- What the operator faces on a helium compressor cabinet: it holds the instruments and closes that end.
- Positions are (x, z) in mm from the cabinet centreline and the room floor, x to the operator's right.
- Charge coupling, 15.9 thread: (-45, 312). A keeper plate, 44 × 30 and 3 thick, is welded behind the panel there and stops the coupling's hexagon turning.
- Two lamps, 10 thread: (0, 312), (26, 312).
- Hour meter, 45 × 22 body under a 50 × 28 bezel: (73, 312).
- Selector, 8 stem with a 2 mm locating peg 8 below it: (124, 312).
- Pressure gauge, 62 case under a 68 bezel: (108, 171). Its rear clamp has an M3 thread 38 above centre.
- Base rim behind the panel, z 50 to 66, with M4 screws at (±113, 58).
- Cover inside: 307.6 wide, top at z 338.8, outer corner radius 8. M4 screws 10 behind the face, on top at x 0 and on both sides at z 105 and 270.
- M4 earth stud on the right side, z 128, 10 behind the face.
- Dry room, 4 to 30 °C; 300 needed yearly.

Nothing here is heavy, so stiffness comes from the shape. A 1.2 mm DC01 sheet with 20 mm flanges on top and both sides is enough, laser-cut, bent and powder-coated. The flanges also give the cover something to screw to: five 5.4 mm holes take clinch nuts.

Each opening follows how its instrument is held. The lamps get 10.4 mm holes and the meter a 45.6 × 22.6 mm window, which its bezel hides. The selector is turned by hand many times, so its nut alone would work loose; a second hole of 2.4 mm takes the peg and the torque. The gauge drops into a 63 mm hole, and a 3.4 mm hole above it takes the clamp's screw.

Outside width is 307.2 mm, leaving 0.2 mm a side for paint under the cover. The side flanges start at z 67, 1 mm above the base rim.

The part in build123d (millimetres):

```python
"""Control panel. Its face lies on z = 0, z outward; x runs to the operator's right, and y is the height above the room floor, the brief's z."""

from build123d import *

BELOW = (0, 0, -1)
LEFT = (-1, 0, 0)
RIGHT = (1, 0, 0)
WIDTH, DEPTH, HEIGHT = 310, 420, 340
UNDER = 50                                    # room for the castors
THIN, THICK = 1.2, 2                          # the two sheets; inside bend radius = thickness
COVER_R, PAINT_GAP = 8, 0.2
INNER = WIDTH / 2 - THIN - PAINT_GAP          # half width of base and panels
RIM = 16
LIP = 20
LOW_Z, EDGE_Y = 58, 200                       # screw lines along the base and the panels
SIDE_ZS = (105, 270)
FRONT_SCREW_XS = (-113, 113)
FRONT_TOP_XS = (0,)
CLEAR_M3 = 3.4
CLINCH_HOLE = 5.4
LAMP_THREAD = 10
SELECTOR_THREAD = 8
HOLE_PLAY = 0.4
PEG_AT = 8
COUPLING_HOLE = 16.3
CONTROL_Z = 312
CHARGE_X, LAMP_XS, METER_X, SELECTOR_X = -45, (0, 26), 73, 124
METER_BODY = (45, 22)
GAUGE_AT = (108, 171)
GAUGE_D = 62
GAUGE_SCREW = 38
CHASSIS_X = (-18, 132)
TRUNK_Z = 100


def front(x, z, y=DEPTH / 2):
    """A place on the control panel's face, or on a face behind it, z outward."""
    return Plane((-x, y, z), (-1, 0, 0), (0, 1, 0)).location


def facing(at, way, along=None):
    return Plane(at, x_dir=along, z_dir=way).location


def under(z):
    """Upside down, at height z."""
    return Pos(0, 0, z) * Rot(180, 0, 0)


def turned(profile, flats=None, sides=6):
    """A profile of (diameter, z) revolved, from round bar or from bar with flats."""
    with BuildPart() as part:
        with BuildSketch(Plane.XZ):
            Polygon(*[(d / 2, z) for d, z in profile], align=None)
        revolve(axis=Axis.Z)
        if flats:
            with BuildSketch():
                RegularPolygon(flats / 2, sides, major_radius=False, rotation=45 * (sides == 4))
            extrude(amount=60, both=True, mode=Mode.INTERSECT)
    return part.part


def rod(d, z0, z1, bore=0):
    return turned([(bore, z0), (d, z0), (d, z1), (bore, z1)])


def flange(middle, out, length, height, t, way=(0, 0, 1)):
    """A square bend and its leg. It begins at middle, on the plate's outside face, and rises along way."""
    with BuildPart() as part:
        with BuildSketch(Plane(middle, out, Vector(out).cross(Vector(way)))):
            with BuildLine():
                RadiusArc((0, 0), (2 * t, 2 * t), -2 * t)
                Polyline((2 * t, 2 * t), (2 * t, height), (t, height), (t, 2 * t))
                RadiusArc((t, 2 * t), (0, t), t)
                Line((0, t), (0, 0))
            make_face()
        extrude(amount=length / 2, both=True)
    return part.part


def holes(d, places, depth=THICK + 0.5):
    """Cutters through a sheet, at places on it."""
    return [(p if isinstance(p, Location) else Pos(*p)) * rod(d, -depth, depth) for p in places]


SIDES = (-1, 1)


def lip_places(y, top_xs, gap=0):
    """Where the cover is screwed to a panel's flanges; gap deep under the side screws."""
    return [Pos(x, y, HEIGHT) for x in top_xs] + [facing((s * (WIDTH / 2 - gap), y, z), (s, 0, 0)) for s in SIDES for z in SIDE_ZS]


FRONT_NUTS = [p * under(-2 * THIN) for p in lip_places(EDGE_Y, FRONT_TOP_XS, PAINT_GAP)]
STUDS = {"cord": ("Base", Pos(141, -176, UNDER), 1), "base": ("Base", Pos(87, -168, UNDER), 2),
         "panel": ("Connection panel", facing((INNER, -EDGE_Y, 190), LEFT), 2), "socket": ("Connection panel", facing((-INNER, -EDGE_Y, 135), RIGHT), 1),
         "controls": ("Control panel", facing((-INNER, EDGE_Y, 128), RIGHT), 1), "cover": ("Cover", facing((WIDTH / 2, -170, 312), LEFT, BELOW), 1),
         "chassis": ("Chassis", facing((-CHASSIS_X[1] - THICK, 145, TRUNK_Z), LEFT), 2), "capsule": ("Chassis", facing((-CHASSIS_X[1] - THICK, 136, 252), LEFT), 1)}
EARTHS = {sheet: [place for on, place, _ in STUDS.values() if on == sheet] for sheet, _, _ in STUDS.values()}


def panel(place, screw_xs, nuts, earths):
    """An end panel, its face on z = 0, with flanges that go in under the cover."""
    x, top = INNER - 2 * THIN, HEIGHT - 3 * THIN
    low, high = UNDER + RIM + 1, HEIGHT - COVER_R
    with BuildPart() as part:
        with BuildSketch():
            with Locations((0, (top + UNDER) / 2)):
                Rectangle(2 * x, top - UNDER)
            fillet(vertices(), 2)
            with Locations([(sx, LOW_Z) for sx in screw_xs]):
                Circle(2.5, mode=Mode.SUBTRACT)
        extrude(amount=-THIN)
        add(flange((0, top, 0), (0, 1, 0), WIDTH - 2 * COVER_R, LIP, THIN, (0, 0, -1)))
        for s in SIDES:
            add(flange((s * x, (low + high) / 2, 0), (s, 0, 0), high - low, LIP, THIN, (0, 0, -1)))
        add(holes(CLINCH_HOLE, [place.inverse() * p for p in nuts]) + holes(4, [place.inverse() * p for p in earths]), mode=Mode.SUBTRACT)
    return part.part


with BuildPart() as part:
    add(panel(front(0, 0), FRONT_SCREW_XS, FRONT_NUTS, EARTHS["Control panel"]))
    add(holes(COUPLING_HOLE, [(CHARGE_X, CONTROL_Z)]) + holes(LAMP_THREAD + HOLE_PLAY, [(x, CONTROL_Z) for x in LAMP_XS]), mode=Mode.SUBTRACT)
    with Locations((SELECTOR_X, CONTROL_Z)):
        add(holes(SELECTOR_THREAD + HOLE_PLAY, [(0, 0)]) + holes(2 + HOLE_PLAY, [(0, -PEG_AT)]), mode=Mode.SUBTRACT)
    add(holes(GAUGE_D + 1, [GAUGE_AT]) + holes(CLEAR_M3, [(GAUGE_AT[0], GAUGE_AT[1] + GAUGE_SCREW)]), mode=Mode.SUBTRACT)
    with BuildSketch():
        with Locations((METER_X, CONTROL_Z)):
            Rectangle(METER_BODY[0] + 0.6, METER_BODY[1] + 0.6)
    extrude(amount=-THIN, mode=Mode.SUBTRACT)

result = part.part
```
